A mini sumo robot needs hubs for its two driven wheels. They sit directly on the gearmotors' shafts, with no outer bearing. Lengths run outward from the hub's inner end.

- Shaft: 3 mm, from 10.3 to 20.3 mm, with a flat 1 mm off the axis that starts at 12.3 mm.
- The gearbox and its bracket reach into the hub and stand still. The bracket reaches 5.6 mm deep and 9.3 mm from the axis; the gearbox is slimmer and its bush ends at 11 mm.
- A silicone tyre, 32 mm outside, is cured on the hub in a mould, which must hold the hub at a set angle. It mustn't creep off sideways.
- Torque 0.06 N m; side blows of 60 N on the outer face.
- The class limit lies at 22.4 mm.
- Wheels come off with a hex key.
- 2,000 a year.

Since the gearbox reaches inside, the hub is a cup: a pocket 20 mm wide and 11.5 mm deep clears the bracket by 0.7 mm and the bush by 0.5 mm. Beyond it a thick web carries the 3 mm bore.

Turning from aluminium 6061-T6 bar suits a round part at 2,000 a year, and keeps bore and tyre seat true to each other. The outside is 27 mm, which leaves 2.5 mm for silicone and a 3.5 mm wall round the pocket. Three grooves, 2 mm wide and 0.8 mm deep, stop the tyre from creeping sideways.

An M4 set screw at 17 mm bears on the shaft's flat, so torque doesn't rest on friction alone. Nine 2.3 mm holes run through the web in three groups. Pegs in the tyre mould enter them and hold the hub at one of three angles, so the screw hole must be lined up first; the nearest hole leaves 1.3 mm of metal beside the set screw. The face is dished by 1.2 mm, and the shaft ends just below the dish. At 21.6 mm long, the hub stays inside the limit.

The part in CadQuery (millimetres):

```python
"""Wheel hub. Axis z, open end at z = 0, set screw along +x."""

import math

import cadquery as cq

M4 = 4
HUB_D = 27
HUB_W = 21.6
HUB_RIM_R = 1
HUB_BORE, LEAD_IN = 3, 0.3
DISH_D, DISH_DEPTH = 21, 1.2
DISH_R = (DISH_D**2 / 4 + DISH_DEPTH**2) / (2 * DISH_DEPTH)
POCKET_D, POCKET_DEPTH, POCKET_CHAMFER = 20, 11.5, 0.5  # room for the gearbox and its bracket
GROOVE_W, GROOVE_DEPTH, GROOVE_AT, GROOVE_PITCH, GROOVES = 2, 0.8, 2.5, 4.5, 3
HUB_HOLE_D, HUB_HOLE_R, HUB_HOLE_STEP, HUB_HOLE_GROUPS, HUB_HOLE_SINK_D = 2.3, 7.8, 25, 3, 3.7
SET_SCREW_AT, SET_TAP_D, SET_DRILL_PAST = 17, 3.3, 1.2


def groove_places():
    return [GROOVE_AT + k * GROOVE_PITCH for k in range(GROOVES)]


def hub_hole_angles():
    return [180 + group * 360 / HUB_HOLE_GROUPS + k * HUB_HOLE_STEP for group in range(HUB_HOLE_GROUPS) for k in (-1, 0, 1)]


hub = (
    cq.Workplane("XZ")
    .moveTo(HUB_BORE / 2, POCKET_DEPTH + LEAD_IN)
    .lineTo(HUB_BORE / 2 + LEAD_IN, POCKET_DEPTH)
    .lineTo(POCKET_D / 2, POCKET_DEPTH)
    .lineTo(POCKET_D / 2, POCKET_CHAMFER)
    .lineTo(POCKET_D / 2 + POCKET_CHAMFER, 0)
    .lineTo(HUB_D / 2 - LEAD_IN, 0)
    .lineTo(HUB_D / 2, LEAD_IN)
    .lineTo(HUB_D / 2, HUB_W - HUB_RIM_R)
    .tangentArcPoint((HUB_D / 2 - HUB_RIM_R, HUB_W), relative=False)
    .lineTo(HUB_BORE / 2, HUB_W)
    .close()
    .revolve(360, (0, 0, 0), (0, 1, 0))
)

for z in groove_places():
    groove = cq.Workplane(origin=(0, 0, z)).circle(HUB_D).circle(HUB_D / 2 - GROOVE_DEPTH).extrude(GROOVE_W)
    hub = hub.cut(groove)

dish = cq.Workplane(origin=(0, 0, HUB_W - DISH_DEPTH + DISH_R)).sphere(DISH_R)
hub = hub.cut(dish)

hub_hole_points = [
    (HUB_HOLE_R * math.cos(math.radians(angle)), HUB_HOLE_R * math.sin(math.radians(angle)))
    for angle in hub_hole_angles()
]
hub = (
    hub.copyWorkplane(cq.Workplane("XY", origin=(0, 0, HUB_W)))
    .pushPoints(hub_hole_points)
    .cskHole(HUB_HOLE_D, HUB_HOLE_SINK_D, 90, depth=HUB_W - POCKET_DEPTH)
)

set_screw_hole = (
    cq.Workplane("XY", origin=(0, 0, SET_SCREW_AT))
    .polyline(
        [
            (-SET_DRILL_PAST - 0.3 * SET_TAP_D, 0),
            (-SET_DRILL_PAST, SET_TAP_D / 2),
            (0, SET_TAP_D / 2),
            (0, M4 / 2),
            (HUB_D, M4 / 2),
            (HUB_D, 0),
        ]
    )
    .close()
    .revolve(360, (0, 0, 0), (1, 0, 0))
)

result = hub.cut(set_screw_hole)
```
